A truck's mast is bolted between two side plates at four places. Both are large weldments, so the gap at each place varies from truck to truck around 3 mm. It must be filled before the bolts are tightened, or they would pull the mast out of plumb.

At each place:
1. the mast's lug has a face of 177.8 x 38.1
2. two M16 bolts cross the gap, 110 apart, 55 either side of the face's middle and at half its height, with up to 80 kN each
3. a 20 mm dowel crosses it midway between them; its hole is reamed through both neighbours after the mast has been set plumb

Damp indoor air. 1,200 a year.

The filler has to bear over the whole lug, so it takes the lug's outline, 177.8 x 38.1, with 3 mm corners that do not cut fingers. S355 sheet of 3.04 fills the usual gap. Where the gap differs, the same outline is cut from another gauge. Gauges near 3 mm step by 0.38, so sheet alone can leave almost that much open, and the bolts would pull it shut and the mast out of plumb. The thickest gauge that goes in is therefore packed out with stainless steel foils of 0.05, 0.1 and 0.2, which need no plating in damp air, cut with the same outline and holes, until less than 0.05 is left; only then are the bolts tightened. One foil of each size makes up 0.35 of the 0.38. Hot-rolled sheet can also be some 0.2 off its gauge; where that leaves more open, further 0.2 foils go in. The model shows the usual gap, which the sheet fills without foils.

Its holes must never locate anything. The bolt holes are 18.5, which leaves 2.5 of play, more than the 1.5 in the side plate. The middle hole is 23, so the reamer and the 20 mm dowel pass without touching, and the dowel bears only in lug and side plate.

About 5,810 mm² is left to carry 160 kN of bolt force: 28 MPa, so the shim does not creep and the bolts stay tight. Laser cutting gives all three holes in one pass. Zinc plating is thin and even, where paint would settle under the bolts.

CAD program (FreeCAD, mm):

```python
"""Mast shim, at its place on the truck's right: x from the truck's middle, y from its nose, z from the lug's underside."""

import FreeCAD as App
import Part
from FreeCAD import Vector

T3 = 3.04
T38 = 38.1
CHEEK_X = 413.5
LUG_BOLT = 55
DOWEL_D = 20
RAIL_D = 177.8
RAIL_Y = 1015
MAST_Y = RAIL_Y + RAIL_D / 2
X = Vector(1, 0, 0)
SIDES = (1, -1)
CLEARANCE = {3: 3.4, 4: 4.5, 5: 5.5, 6: 6.6, 8: 9, 10: 11, 12: 13.5, 16: 17.5, 20: 22}


def bore(at, way, d, length):
    return Part.makeCylinder(d / 2, length, Vector(*at), way)


# the usual gap; others take the thickest gauge that goes in, and stainless foils with this outline and these holes
shim = Part.makeBox(T3, RAIL_D, T38, Vector(CHEEK_X - T3, RAIL_Y, 0))
shim = shim.makeFillet(3, [e for e in shim.Edges if abs(e.Length - T3) < 1e-6])
holes = [bore((CHEEK_X, MAST_Y + s * LUG_BOLT, T38 / 2), -X, CLEARANCE[16] + 1, T3) for s in SIDES]
holes.append(bore((CHEEK_X, MAST_Y, T38 / 2), -X, DOWEL_D + 3, T3))

result = shim.cut(holes)
Part.show(result)
```
